A dividing head's index lever is limited at each end of its stroke by a pin on the rear cover, one fixed and one that the operator loosens by a single turn, slides to another seat and tightens to 20 N m, so 2,000 pins are needed a year. Measured from the cover's face, each pin stands in a seat 18.5 mm across and 1 mm deep, 75 mm from the spindle axis, above an M8 x 1.25 thread that in the movable pin's nut runs from 1.5 to 13.5 mm deep, with the slot's floor at 14.5 mm. The lever passes from 6.5 to 18.5 mm above the face and must meet the pin 9 mm from the pin's own axis, pushed by up to 125 N at 217 mm radius; chips and coolant reach it, and a machine table may lie 26.5 mm above the face.

The lever must meet the pin at the same distance however far the thread turns, so the pin is round, 18 mm across. By hand the lever pushes with about 125 x 217 / 75 = 360 N.

Tightening to 20 N m pulls 20 / (0.2 x 8 mm) = 12.5 kN. In the 6.25 mm thread relief that is 12,500 / 30.7 = 407 MPa, at which mild steel would yield, so I turn the pin in 42CrMo4. At friction 0.15 the shoulder then resists 1.9 kN before it slips. The band that the lever strikes is induction hardened to 50 HRC.

One turn lifts the shoulder 1.25 mm, enough to leave the 1 mm seat. The thread reaches 12 mm below the shoulder and ends 1.5 mm above the slot's floor.

The 13 mm hexagon's corners stay inside the round body. The pin stands 20 mm above the cover, 6.5 mm short of the table.

The model, in CadQuery:

```python
"""Stop pin. Tightened to 20 N m; its shoulder sits in a seat of the cover, and one turn lifts it out."""

import math

import cadquery as cq

STOP_D = 18
STOP_LENGTH = 21
STOP_M = 8
STOP_THREAD = 12
STOP_HEX = (13, 6)
PITCH = {5: 0.8, 6: 1, 8: 1.25, 10: 1.5, 12: 1.75}

root = STOP_M / 2 - 0.7 * PITCH[STOP_M]

# Turned screw with a thread relief; the head stands on z = 0
pin = (
    cq.Workplane("XY")
    .circle(STOP_D / 2)
    .extrude(STOP_LENGTH - STOP_HEX[1])
    .faces("<Z")
    .workplane()
    .circle(root)
    .extrude(2.5)
    .faces("<Z")
    .workplane()
    .circle(STOP_M / 2)
    .extrude(STOP_THREAD - 2.5)
    .faces("<Z")
    .edges()
    .chamfer(1)
)

# Hexagon across flats, with corners on the x axis
hexagon = (
    cq.Workplane("XY", origin=(0, 0, STOP_LENGTH - STOP_HEX[1]))
    .polygon(6, STOP_HEX[0] / math.cos(math.pi / 6))
    .extrude(STOP_HEX[1])
)

result = pin.union(hexagon)
```
